A hand-turned catch keeps a drone's folding arm from drooping. Datum: its upright pivot, at the frame plate's top face; x toward the arm, y to the left, in mm.

- It turns on a 5 mm shoulder screw, whose 9 mm head has its underside at 9.5. Disc springs, 10 across and 1 high when fitted, go under the head and press with 57 N.
- The arm's lip is 8 wide and lies between x = 9 and an outer arc of radius 13. It stands from 4.8 to 10 high. Beyond it, out to x = 24, nothing is higher than 4.8.
- A 3 mm pin at (0, 6.5) stands 2.5 proud.
- A sprung 3 mm ball at (0, -6.5) stands about 0.6 proud and pushes with at most 20 N.
- It opens by 90 degrees anticlockwise, must stay at either end, and must pull in an arm that isn't quite home.
- An identical catch, turning the same way, pivots 43 away in y.
- Load: 190 N outward at the lip. Gloved fingers.
- 400 a year.

The load is only 190 N, so glass-filled nylon will do, and it needs no coating. It is milled, as 400 a year hardly pay for a mould.

A hub of 8.5 mm radius turns inside the lip. Over it lies a wing whose hook hangs down outside the lip. The hook's inner face is an arc of 13.01 mm radius, so load doesn't turn the latch. Seventeen degrees from the middle the arc runs out into a straight ramp, which draws the arm home.

In the hub's underside a notch 3 mm deep surrounds the fixed pin and stops the latch at both ends of its quarter turn. Two conical dimples, 90 degrees apart, catch the ball. The springs' 57 N outweighs the ball's 20 N, so the latch isn't lifted.

The nose reaches 22.5 mm and the tail 19 mm. Together that is 41.5 mm, so two open latches pass within their 43 mm. The screw's head and springs sit in a 10.5 mm counterbore, below the finger grip.

The model, in CadQuery:

```python
"""Latch. A wing that turns its hook round the arm's lip: a ramp draws the arm home, and an arc holds it.
A notch in the hub lies round the stop pin, and the detent's ball drops into a dimple at shut and at open."""

from math import acos, atan2, cos, dist, hypot, pi, radians, sin, sqrt
import cadquery as cq

DOWEL_D = 3
PLATE_T = 2.5
LIP_DEPTH = 4
LIP_WIDTH = 8
LATCH_X, LATCH_HEIGHT, LATCH_HUB, LATCH_GRIP, LATCH_NOSE, LATCH_TAIL = -9, 18, 8.5, 7, (14, 8.5), (-16, 3)
LATCH_HOOK_Z, LATCH_GROOVE_Z, LATCH_STEP_Z = 5, 10.5, 13.5
LATCH_CATCH, LATCH_RAMP, LATCH_TURN = LIP_DEPTH - LATCH_X, -17, 90
DETENT_R = 6.5
LATCH_NOTCH = 3
DIMPLE = 1.2
SHOULDER_HOLE = 5.1
SHOULDER_LENGTH = 14
LATCH_SPRING = 1
SHOULDER_SINK = 2  # under the frame plate the shoulder stands this deep in a counterbore, so that its thread isn't bent


def turned(point, angle, about=(0, 0)):
    """A point of the plane, turned about the origin and then shifted."""
    c, s = cos(radians(angle)), sin(radians(angle))
    return about[0] + point[0] * c - point[1] * s, about[1] + point[0] * s + point[1] * c


def outline(z, *corners):
    """The outline that a string takes anticlockwise round circles (x, y, radius); a negative radius is a hollow, 0 a sharp corner."""
    normals = [atan2(b[1] - a[1], b[0] - a[0]) - acos((a[2] - b[2]) / dist(a[:2], b[:2])) for a, b in zip(corners, corners[1:] + corners[:1])]

    def on(corner, angle):
        return corner[0] + corner[2] * cos(angle), corner[1] + corner[2] * sin(angle)

    wire = cq.Workplane("XY", origin=(0, 0, z)).moveTo(*on(corners[0], normals[-1]))
    for k, corner in enumerate(corners):
        arrive, leave = normals[k - 1], normals[k]
        if corner[2]:
            sweep = (leave - arrive) % (2 * pi) - (2 * pi if corner[2] < 0 else 0)
            wire = wire.threePointArc(on(corner, arrive + sweep / 2), on(corner, leave))
        if k < len(corners) - 1:
            wire = wire.lineTo(*on(corners[k + 1], leave))
    return wire.close()


LATCH_SEAT = SHOULDER_LENGTH - SHOULDER_SINK - PLATE_T - LATCH_SPRING
DIMPLES = [turned((0, -DETENT_R), -angle) for angle in (0, LATCH_TURN)]

wing = outline(
    LATCH_GROOVE_Z,
    (LATCH_TAIL[0], 0, LATCH_TAIL[1]),
    (0, 0, LATCH_HUB + 0.5),
    (LATCH_NOSE[0], 0, LATCH_NOSE[1]),
    (0, 0, LATCH_HUB + 0.5),
).extrude(LATCH_STEP_Z - LATCH_GROOVE_Z)

# the arc that holds the lip, and the ramp that leaves it on a tangent
catch = LATCH_CATCH + 0.01
lip = (
    cq.Workplane("XY", origin=(0, 0, LATCH_HOOK_Z))
    .moveTo(*turned((catch, -LATCH_CATCH), LATCH_RAMP))
    .lineTo(*turned((catch, 0), LATCH_RAMP))
    .threePointArc((catch, 0), (0, catch))
    .lineTo(0, -catch)
    .close()
    .extrude(LATCH_GROOVE_Z - LATCH_HOOK_Z)
)
hook = (
    cq.Workplane("XY", origin=(0, 0, LATCH_HOOK_Z))
    .moveTo(LATCH_NOSE[0], 0)
    .circle(LATCH_NOSE[1])
    .extrude(LATCH_GROOVE_Z - LATCH_HOOK_Z)
    .cut(lip)
    .edges("|Z")
    .filter(lambda e: abs(e.Center().y) > LIP_WIDTH / 2 + 1)
    .fillet(1.5)
)

grip = outline(
    LATCH_STEP_Z,
    (LATCH_TAIL[0], 0, LATCH_TAIL[1] - 1),
    (0, 0, LATCH_GRIP),
    (LATCH_NOSE[0] - 1, 0, LATCH_NOSE[1] - 3),
    (0, 0, LATCH_GRIP),
).extrude(LATCH_HEIGHT - LATCH_STEP_Z)

hub = cq.Workplane("XY").circle(LATCH_HUB).extrude(LATCH_GROOVE_Z)

stop = -DOWEL_D / 2 - 0.01
core = DETENT_R + stop - 0.2
reach = sqrt(core**2 - stop**2)
notch = (
    cq.Workplane("XY")
    .moveTo(reach, stop)
    .lineTo(LATCH_CATCH, stop)
    .lineTo(LATCH_CATCH, LATCH_CATCH)
    .lineTo(stop, LATCH_CATCH)
    .lineTo(stop, reach)
    .threePointArc(turned((core, 0), 45), (reach, stop))
    .close()
    .extrude(LATCH_NOTCH)
    .edges("|Z")
    .filter(lambda e: hypot(e.Center().x, e.Center().y) < DETENT_R)
    .fillet(1.4)
)

cone = cq.Solid.makeCone(DIMPLE, 0, DIMPLE)
dimples = cq.Workplane("XY").pushPoints(DIMPLES).eachpoint(lambda loc: cone.moved(loc))

result = (
    wing.union(hook)
    .union(grip)
    .union(hub)
    .cut(notch)
    .cut(dimples)
    .faces(">Z")
    .workplane(origin=(0, 0, LATCH_HEIGHT))
    .cboreHole(SHOULDER_HOLE, 2 * 5.25, LATCH_HEIGHT - LATCH_SEAT)
)
```
